Wires that twist inside a robot joint must not pull on their terminals. This piece holds them fast where they pass through the middle of the drive board. There are two wires of Ø2 and two of Ø1.2 mm, with ferrules and plugs already fitted. The board is 1.6 mm thick, and its hole is Ø9 with two flats 6 mm apart. Below the board the wires twist by up to a full turn each way; above it they bend toward their terminals. The piece must not turn or lift out, and it has to go in from above with the board in place. An arm takes four of them, 2400 a year.

Here the grip has to resist twisting, so the body is solid and holds the wires over its whole 8.6 mm. The four holes are 0.2 mm smaller than the wires. A slit joins them to the outside, because the plugs wouldn't pass.

The waist copies the board's hole, 0.6 mm oversize. Its flats stop it from turning, and they press across the slit and close it. A Ø13 rim rests on the board, and a Ø11 barb, tapered below, snaps through from above and keeps it from lifting. Its two flat sides taper too, from 8 mm apart at the top of the barb to 5.5 mm at its tip, which enters the 6 mm opening with 0.25 mm to spare on each side. If they stayed 8 mm apart right down to the tip, it would land on the board 1 mm past each side of the opening.

Board pressure acts over only 1.6 mm, so the neck above has a groove for a 2.5 mm cable tie. A small Ø10 lip keeps the tie from slipping off. Pulled tight, it clamps all four wires.

NBR is compression-moulded, with a slide that forms the wire holes.

The model, in build123d:

```python
"""Small board grommet."""

from dataclasses import dataclass
from build123d import *

TIGHT = 0.01
CIRCLIP = {20: (19, 1.2), 25: (23.9, 1.2), 30: (28.6, 1.5)}  # DIN 471: diameter of the groove, thickness
WASHER = {3: (7, 0.5), 4: (9, 0.8), 6: (12, 1.6)}  # ISO 10644, captive on a hexagon screw: diameter, thickness
BAND_SQUEEZE = 0.15
RING_PLAY, LIP_LAP = 0.4, 1  # the sliding ring's lip reaches under the band and onto the gear
BEARING_W = 7
SHAFT_BEARING_W = 5
DIAPHRAGM_T, SPIGOT_W, SPIGOT_GAP = 0.6, 1.5, 0.5  # of the flexspline; the front flange's spigot is a narrow ring at its fixed edge
CAM_WEB = 3.5
REAR_SPIGOT = 3.5
REAR_BOSS = 1.5
FRICTION_T, FLAT_DEPTH = 1, 0.8  # friction washers, and the two flats of the rotor shaft that drive them
SHIM_T = 0.5
STAR_T = 2
STAR_DROP = 12
SLEEVE_D = 9
CARRIER_T = 6
BOARD_T = 1.6
BOARD_POST = 18
DISC_T = 1
DISC_GAP = 1.5
RING_HUB_L = 5
RING_L = 4
SENSOR_W = 7
READER_REACH = 8.5
READER_GAP = 0.5
GROMMET_RIM = 1
GROMMET_SQUEEZE = 0.6
GROMMET_SLIT = 0.5
GRIP_H, GRIP_RIM, GRIP_FLATS, GRIP_PINCH, BARB, BARB_L = 4.5, 2, 1.5, 0.2, 1, 2.5  # board grommet; its holes are this much under the wires
TIP_PLAY = 0.5  # of the barb's tip, between the flats of the board's hole
TIE_W = 2.5
TIE_T = 1
SIGNAL_D = 1.2


@dataclass(unsafe_hash=True)
class Size:
    """One size of joint module. Its axis is z, with the output toward -z; the side port points along +x from the origin."""

    name: str
    # skin
    barrel_d: float
    neck_d: float  # side port, nose and rings
    nose: float  # to the housing's output end
    out: float  # to the edge of the next link
    port: float  # to the edge of the side port
    top: float  # to the top of the cap
    rim: float  # to the middle of the slanted rim
    bead: tuple  # along the rim: how far it stands out, width
    blend: float  # between barrel and port
    arch: float  # to the crown of the arched step
    cap_round: float
    grooves: tuple  # in the cap: pitch, width, number to each side
    ring_w: float
    lip_t: float  # of that ring
    # coupling
    skirt: float
    coupling_circle: float
    coupling_screw: tuple
    eye_d: float
    pocket_rings: tuple  # inner and outer radius of each ring of pockets in the port
    # gear unit
    gear: int
    ratio: int
    torque: tuple  # N m that the gear bears as a mean, and as a repeated peak
    gear_d: float
    pilot: tuple  # round the circular spline: depth of the output flange's recess, height of its lip
    spline: tuple  # circular spline: diameter, width
    cross: tuple  # crossed roller bearing: bore, width
    flex: tuple  # flexspline: diameter, thickness of its rim
    gear_circle: float
    gear_screw: tuple
    gear_head: str  # low enough to leave the spanner its room
    output_circle: float
    output_screw: tuple
    o_ring: float
    # motor
    stator_d: float
    magnet: tuple  # bore, outside
    stack: float
    end_turns: float
    shaft_d: float
    shaft_bore: float
    bearing: str
    front_t: float
    rear_t: float
    tube: tuple  # output shaft: diameter, wall
    shaft_bearing: tuple  # name, outside diameter
    inner_seal_d: float
    # brake, encoders and board
    cavity_d: float
    star: tuple  # brake plate: height over the rear flange, diameter across its valleys
    disc_spring: tuple  # of the slip clutch: outside, bore, thickness, free height, number nested, deflection
    disc_d: float
    code_ring_d: float
    code_marks: tuple  # lines of the disc, poles of the ring: all sizes have the pitch that their read heads are made for
    skirt_d: float
    carrier_screw: int  # length
    post_circle: float
    post_angles: tuple
    post_m: float
    cap_post: float
    block_y: float  # of the heat block under the MOSFETs; the small drive needs none
    wire_d: float  # of the power wires at the port
    shaft_wire_d: float  # and in the output shaft
    grip_d: float  # neck of the board grommet
    terminal: tuple  # pitch, height of the wire over the board, distance from the board's notch, and of the other terminal from the axis
    motor_socket: tuple  # middle of its pins
    phase_pitch: float  # in that socket
    phase_way: tuple  # the phase wires rise at this x, to this height over the board
    hall_way: tuple  # angle at which the Hall cable rises, and the way that its socket faces

    def __post_init__(self):
        # levels along the axis, from the output to the cap
        self.z_face = -self.out - self.skirt
        self.z_spline = -self.out - self.pilot[0]
        self.z_inner = self.z_spline + self.spline[1]
        self.z_flex = self.z_inner + self.cross[1] + 1
        self.z_gear = self.z_flex + self.flex[1]
        self.z_shoulder = self.z_gear + self.front_t
        self.z_shaft = self.z_spline + 4 + CAM_WEB
        self.z_front_bearing = self.z_gear + 0.5
        self.z_stack = self.z_front_bearing + BEARING_W + 1.5 + self.end_turns
        self.z_step = self.z_stack + self.stack
        self.z_rear_bearing = self.z_step + self.end_turns + 1.5
        self.z_rear_seat = self.z_rear_bearing + REAR_SPIGOT
        self.z_rear = self.z_rear_seat + self.rear_t
        self.z_star = self.z_rear + REAR_BOSS + self.star[0]
        _, bore, t, free, nested, deflection = self.disc_spring
        self.z_brake = self.z_star - FRICTION_T - (free + (nested - 1) * t - deflection)
        self.z_flats = self.z_star - FRICTION_T - 0.5
        self.z_clip = self.z_star + STAR_T + FRICTION_T + SHIM_T
        self.z_carrier = self.z_star + STAR_DROP
        self.z_shaft_end = self.z_carrier - DISC_GAP - DISC_T
        self.z_deck = self.z_carrier + CARRIER_T
        self.z_shaft_bearing = self.z_deck - SHAFT_BEARING_W
        self.z_tube_end = self.z_deck + RING_HUB_L + RING_L + 1
        self.z_board = self.z_deck + BOARD_POST
        self.z_cap_boss = self.z_board + BOARD_T + self.cap_post
        # diameters and radii that follow from the others
        self.spanner_gap = self.z_inner + self.out  # holds the heads of the gear's screws over those of the coupling
        self.flex_rim_d, self.gear_spigot = self.spline[0] + 1, self.flex[1] - DIAPHRAGM_T - SPIGOT_GAP  # the front flange's spigot in the flexspline's rim
        self.bearing_d = self.shaft_d + 12
        self.relief = min(self.bearing_d + 7, self.flex[0] - 3), self.flex_rim_d - 2 * SPIGOT_W  # in the front flange, behind the diaphragm
        self.seal_d = self.shaft_d + 7
        self.brake_d = int(bore)
        self.flats = self.brake_d - 2 * FLAT_DEPTH
        self.clip_groove, self.clip_t = CIRCLIP[self.brake_d]
        self.cam_circle = (self.shaft_d + self.shaft_bore) / 2
        self.tube_d, self.tube_bore = self.tube[0] - TIGHT, self.tube[0] - 2 * self.tube[1]
        self.hub_d, self.hub_circle, self.hub_sleeve = self.tube[0] + 18, self.tube[0] + 10, self.tube[0] + 3
        self.step_d = self.stator_d - 4
        self.deck_d = self.cavity_d - 3  # rear flange, carrier and board
        self.chamber_d = self.disc_d + 2
        self.pin_r = self.chamber_d / 2 + 1.5 + SLEEVE_D / 2
        self.star_d = 2 * self.pin_r + 2
        self.guard_d = self.star_d + 2
        self.carrier_circle = self.skirt_d + 6
        self.head_r = (self.chamber_d - SENSOR_W) / 2 - 0.2
        self.reader_r = self.code_ring_d / 2 + READER_GAP + READER_REACH
        self.lead_r = self.stator_d / 2 - 4  # the motor's leads rise here, on the -y side
        self.wire_r = self.cavity_d / 2 - 2 - self.wire_d / 2  # the harness rises here, on the +x side
        self.notch_r = self.wire_r - self.wire_d - 1.5
        self.band_w = self.out - self.nose - self.ring_w
        self.band_free = round(self.band_w / (1 - BAND_SQUEEZE), 1)
        self.lip_d, self.lip_l = self.gear_d + RING_PLAY + 2 * self.lip_t, self.spanner_gap + LIP_LAP - self.ring_w
        self.sink = WASHER[self.coupling_screw[0]][1]  # of a flange's keyhole face: the washers end flush with the port's edge
        self.z_locating = -(self.skirt + self.sink) / 2  # from that edge
        self.coupling_grip = self.coupling_screw[1] - self.skirt
        self.phase_d = self.wire_d - 0.4
        self.rear_screw = (self.post_m, {3: 12, 4: 16}[self.post_m])


SMALL = Size(
    "Small", barrel_d=88.5, neck_d=87, nose=50, out=62.5, port=55, top=64, rim=40, bead=(1.8, 6), blend=6, arch=25,
    cap_round=5, grooves=(), ring_w=6, lip_t=1,
    skirt=7, coupling_circle=70, coupling_screw=(3, 14), eye_d=7.5, pocket_rings=((20, 30.5),),
    gear=17, ratio=101, torque=(51, 70), gear_d=80, pilot=(0, 1.5), spline=(60, 6.5), cross=(47, 17), flex=(43, 2),
    gear_circle=74, gear_screw=(3, 30), gear_head="ISO7380", output_circle=54, output_screw=(3, 16), o_ring=63,
    stator_d=60, magnet=(30, 38), stack=14, end_turns=5, shaft_d=25, shaft_bore=14, bearing="6805", front_t=4, rear_t=5,
    tube=(12, 1.5), shaft_bearing=("6801", 21), inner_seal_d=16,
    cavity_d=80, star=(3, 29), disc_spring=(34.6, 20.4, 0.4, 1.1, 2, 0.45), disc_d=36, code_ring_d=24, code_marks=(1200, 48),
    skirt_d=62, carrier_screw=25, post_circle=69, post_angles=(60, 180, 300), post_m=3, cap_post=8,
    block_y=None, wire_d=2, shaft_wire_d=2, grip_d=9, terminal=(5, 3.5, 11, 24),
    motor_socket=(4.5, -31.3), phase_pitch=3.96, phase_way=(-16, 4), hall_way=(333, 0))


def half_section(*corners):
    """The sketch of a turned shape. A corner is (diameter, z), or (diameter, z, chamfer)."""
    spots = [Vector(c[0] / 2, c[1]) for c in corners]
    points = []
    for k, (corner, p) in enumerate(zip(corners, spots)):
        sides = (spots[k - 1], spots[(k + 1) % len(spots)])
        points += [p + (q - p).normalized() * corner[2] for q in sides] if len(corner) > 2 else [p]
    with BuildSketch(Plane.XZ) as sketch:
        with BuildLine():
            Polyline(*points, close=True)
        make_face()
    return sketch.sketch


def abreast(k, d):
    """Offset of wire k where the two power wires and the two of the bus lie side by side."""
    widths = [d + 0.1, d + 0.1, SIGNAL_D + 0.1, SIGNAL_D + 0.1]
    return sum(widths[:k]) + widths[k] / 2 - sum(widths) / 2


def wire_holes(j, reach, pinch=0):
    """The four holes of a grommet, and the slit through which the wires are laid in."""
    with BuildSketch() as holes:
        for k, d in enumerate((j.shaft_wire_d, j.shaft_wire_d, SIGNAL_D, SIGNAL_D)):
            with Locations((0, abreast(k, j.shaft_wire_d))):
                Circle((d - pinch) / 2)
        with Locations((0, abreast(0, j.shaft_wire_d))):
            Rectangle(GROMMET_SLIT, reach, align=(Align.CENTER, Align.MIN))
    return holes.sketch


def waist(j, squeeze=0):
    """The hole in the middle of a drive board. Its two flats key the grommet, and press across the slit."""
    with BuildSketch() as hole:
        Circle((j.grip_d + squeeze) / 2)
        Rectangle(j.grip_d - 2 * GRIP_FLATS + squeeze, 2 * j.grip_d, mode=Mode.INTERSECT)
        fillet(hole.vertices(), 1.5)
    return hole.sketch


j = SMALL

neck, rim, barb, end = j.grip_d, j.grip_d + 2 * GRIP_RIM, j.grip_d + 2 * BARB, -BOARD_T - BARB_L
lip, lip_z = neck + TIE_T, GROMMET_RIM + TIE_W
wide, tip = barb - 2 * GRIP_FLATS, neck - 2 * GRIP_FLATS - TIP_PLAY  # across the barb's flat sides, at its top and its tip
with BuildPart() as part:
    revolve(half_section((0, 0), (rim, 0), (rim, GROMMET_RIM, 0.3), (neck, GROMMET_RIM), (neck, lip_z), (lip, lip_z), (lip, GRIP_H, 0.3), (0, GRIP_H)), Axis.Z)
    extrude(waist(j, GROMMET_SQUEEZE), -BOARD_T)
    with BuildPart():
        revolve(half_section((0, end), (neck - 1, end), (barb, -BOARD_T - 0.5), (barb, -BOARD_T), (0, -BOARD_T)), Axis.Z)
        # the flat sides taper as well, so that the tip enters between the board's flats
        with BuildSketch(Plane.XZ.offset(-barb)):
            Polygon((-tip / 2, end), (tip / 2, end), (wide / 2, -BOARD_T), (-wide / 2, -BOARD_T), align=None)
        extrude(amount=2 * barb, mode=Mode.INTERSECT)
    extrude(Pos(0, 0, end) * wire_holes(j, rim, GRIP_PINCH), GRIP_H - end, mode=Mode.SUBTRACT)

result = part.part
```
